In an assembly cell, a robot presses cables into a display panel that lies in a nest; this part carries the nest 222 mm above the table. From its vertical axis, the table offers four M6 threads on an 84 mm circle at 45 degrees and two 4 mm dowels on the same circle at 0 and 180. The nest above is held by four M5 screws on a 36 mm circle at 45 degrees, with two 4 mm dowels at 0 and 180, and a vacuum fitting hangs under it 70 mm from the axis. A sideways push of 120 N at the top may move it by 0.02 mm at most. One goes into each of 100 cells a year.

Stiffness against the 120 N push decides the column. In 6061 aluminium, 60 mm thick, it bends by 120 x 222³ / (3 x 69,000 x 636,000) = 0.01 mm. At 40 mm it would bend five times as much and fail. The column still leaves the vacuum fitting free at 70 mm.

The post is turned from bar, which makes column and flange one piece with no joint to yield. The flange is 100 mm across and 12 mm thick, so the M6 heads on the 84 mm circle sit fully on it and clear the column.

M5 threads 15 mm deep and dowel holes 8 mm deep are made in the top face. All holes are drilled in a jig and the dowel holes reamed, because two round pins at each end only fit if their pitch is right.

The part in CadQuery (millimetres):

```python
"""Nest post."""

import cadquery as cq

CABINET_TOP = 868
TABLE_T, TOP_PLATE_T = 20, 15
TABLE_TOP = CABINET_TOP + TABLE_T + TOP_PLATE_T
NEST_FLANGE_D, NEST_FLANGE_T = 100, 12
NEST_SIZE = (110, 190, 15)
NEST_TOP = 1140
NEST_POST_D = 60
CLEAR = {3: 3.4, 4: 4.5, 5: 5.5, 6: 6.6, 8: 9, 10: 11}

NEST_POST_L = NEST_TOP - NEST_SIZE[2] - TABLE_TOP


def make_nest_post():
    flange = (
        cq.Workplane("XY")
        .circle(NEST_FLANGE_D / 2)
        .extrude(NEST_FLANGE_T)
        .edges("%CIRCLE")
        .chamfer(1)
        .faces(">Z")
        .workplane()
        .polarArray((NEST_POST_D + 24) / 2, 45, 360, 4)
        .hole(CLEAR[6])
        .faces(">Z")
        .workplane()
        .polarArray((NEST_POST_D + 24) / 2, 0, 360, 2)
        .hole(4)
    )
    # A thread is drawn at its major diameter.
    return (
        flange.faces(">Z")
        .workplane()
        .circle(NEST_POST_D / 2)
        .extrude(NEST_POST_L - NEST_FLANGE_T)
        .faces(">Z")
        .edges()
        .chamfer(1)
        .faces(">Z")
        .workplane()
        .polarArray(36 / 2, 45, 360, 4)
        .hole(5, 15)
        .faces(">Z")
        .workplane()
        .polarArray(36 / 2, 0, 360, 2)
        .hole(4, 8)
    )


result = make_nest_post()
```
